An electronics box has a lid with a robot arm on it. When the lid goes back on, it has to find its place by itself, within about half a millimetre, before the latches are closed. Design a locating peg for its corners: four per lid, 48 a year.

The peg hangs from the inside of the lid on an M3 stud that stands out 8 mm. Two walls of the lower box meet at the corner, and their inner faces are each 10.3 mm from the stud's axis. Measured down from the lid's inside, the walls begin at 11 mm. A foam seal sits on their edge from about 8 to 13 mm down and stands 1 mm inside the wall; the closed peg must not press on it. The walls are powder-coated and should not be scratched. Latches carry the real loads.

Only a short band needs to locate. It is 20 mm across and 2 mm long, and leaves 0.3 mm to each wall. It sits 15 to 17 mm below the lid, which is 2 mm under the seal.

Above the band the peg narrows to a 12 mm neck, so it stands clear of the foam when the lid is shut. Below it, the peg tapers from 20 to 12 mm over 7 mm. That lets the lid arrive about 3 mm off, with the tip still clear of the foam, and slide into place while someone is holding the arm's weight.

Acetal slides on powder coat without scratching it. The shape is round, so the peg has no right or wrong way to face the corner and comes off the lathe complete. An M3 thread 9 mm deep takes the whole stud and lets the peg seat flat on the lid.

CAD program (FreeCAD, mm):

```python
"""Lid peg, drawn upside down: z = 0 lies on the lid's inside, and z runs down into the lower box.
Its taper leads the lid into that box's corner; its neck leaves room for the seal."""

import math
import FreeCAD as App
import Part
from FreeCAD import Vector

THREAD_PITCH = {2: 0.4, 2.5: 0.45, 3: 0.5, 4: 0.7, 5: 0.8, 6: 1}
PEG_D = 20
PEG_L = 24


def chamfered(profile):
    """A turned outline (r, z); a third number breaks that corner."""
    points = []
    for before, corner, after in zip([profile[-1], *profile], profile, [*profile[1:], profile[0]]):
        if len(corner) == 2:
            points.append(tuple(corner))
            continue
        for other in (before, after):
            share = corner[2] / math.dist(corner[:2], other[:2])
            points.append(tuple(c + (o - c) * share for c, o in zip(corner[:2], other)))
    return points


def turned(profile):
    points = [Vector(r, 0, z) for r, z in chamfered(profile)]
    face = Part.Face(Part.makePolygon(points + points[:1]))
    return face.revolve(Vector(0, 0, 0), Vector(0, 0, 1), 360)


def drill(shape, d, points, depth, way=(0, 0, -1)):
    return shape.cut([Part.makeCylinder(d / 2, depth, Vector(*p), Vector(*way)) for p in points])


def tap(shape, m, points, depth, way=(0, 0, -1)):
    """A blind thread, with its core hole three pitches deeper."""
    shape = drill(shape, m, points, depth, way)
    return drill(shape, m - THREAD_PITCH[m], points, depth + 3 * THREAD_PITCH[m], way)


LID_PEG = [(0, 0), (6, 0, 0.3), (6, 11), (PEG_D / 2, 15), (PEG_D / 2, 17), (6, PEG_L), (0, PEG_L)]

peg = turned(LID_PEG)
peg = tap(peg, 3, [(0, 0, 0)], 9, (0, 0, 1))

result = peg
Part.show(result)
```
